Front plate of a pneumatic control box on a hand-pushed lifter. It carries the controls and comes off with them for service.

Positions are x, y from the plate's centre.
- Box: 280 x 150 outside, with M5 threads at (±122, ±48).
- Manifold behind the plate: M5 threads at (±69, -65.5). Four valves plug on to it, centred at x = -92, -46, 0 and 92, all at y = -12.
- A fifth valve, a push button with a 20 mm head, needs a place. All five have 22 mm threaded necks, 38 mm square bodies behind and 30 mm ring nuts in front.
- The valve at x = 92 has a 40 mm emergency stop head that a palm must reach.
- One 50 mm vacuum gauge, with a 13.2 mm rear stud.
- 60 a year.

Flat, with nothing but holes, the panel is one laser cut in 2 mm DC01 sheet. It measures 276 x 150 with 4 mm corners, so it covers the box without overhanging its ends.

Four valve holes follow the manifold. The push button goes into the free place at x = 46, in the same row. Neighbouring bodies, 38 wide on a 46 pitch, stay 8 mm apart, and 16 mm separates the button's head from the stop's. All five holes are 22.5 mm, the standard cut-out for a 22 mm neck.

The gauge sits above the row at (23, 48). Its rim ends 20 mm above the ring nuts. A 13.5 mm hole passes its stud, and a fitting behind can clamp it.

Six 5.5 mm holes take the M5 screws: four into the box and two into the manifold. With those four out, the panel lifts off with valves and manifold still together.

The part in CadQuery (millimetres):

```python
"""Panel."""

import cadquery as cq

SHEET = 2
CLEAR = {4: 4.5, 5: 5.5, 6: 6.6, 8: 9, 10: 11, 12: 13.5, 16: 17.5}
BOX_W = 280
BOX_H = 150
PANEL_SCREWS = [(x, y) for x in (-122, 122) for y in (-48, 48)]
LIFT_X, TILT_X, VACUUM_X, RELEASE_X, STOP_X, VALVE_Y = -92, -46, 0, 46, 92, -12  # places on the panel; the stop has a palm's room
GAUGE_AT = (23, 48)  # the vacuum gauge
VALVE_NECK = 22
MANIFOLD_Y = -58
MANIFOLD_PORTS = (LIFT_X, TILT_X, VACUUM_X, STOP_X)
MANIFOLD_SCREWS = [(x, MANIFOLD_Y - 7.5) for x in (-69, 69)]
VALVE_XS = (*MANIFOLD_PORTS, RELEASE_X)

panel = (
    cq.Workplane("XY")
    .rect(BOX_W - 2 * SHEET, BOX_H)
    .extrude(SHEET)
    .edges("|Z")
    .fillet(4)
)
holes = (
    cq.Workplane("XY")
    .pushPoints([(x, VALVE_Y) for x in VALVE_XS])
    .circle((VALVE_NECK + 0.5) / 2)  # IEC 60947-5-1 cut-out, 22.5
    .pushPoints(PANEL_SCREWS + MANIFOLD_SCREWS)
    .circle(CLEAR[5] / 2)
    .pushPoints([GAUGE_AT])
    .circle(CLEAR[12] / 2)  # passes the gauge's G1/4 stud
    .extrude(SHEET)
)

result = panel.cut(holes)
```
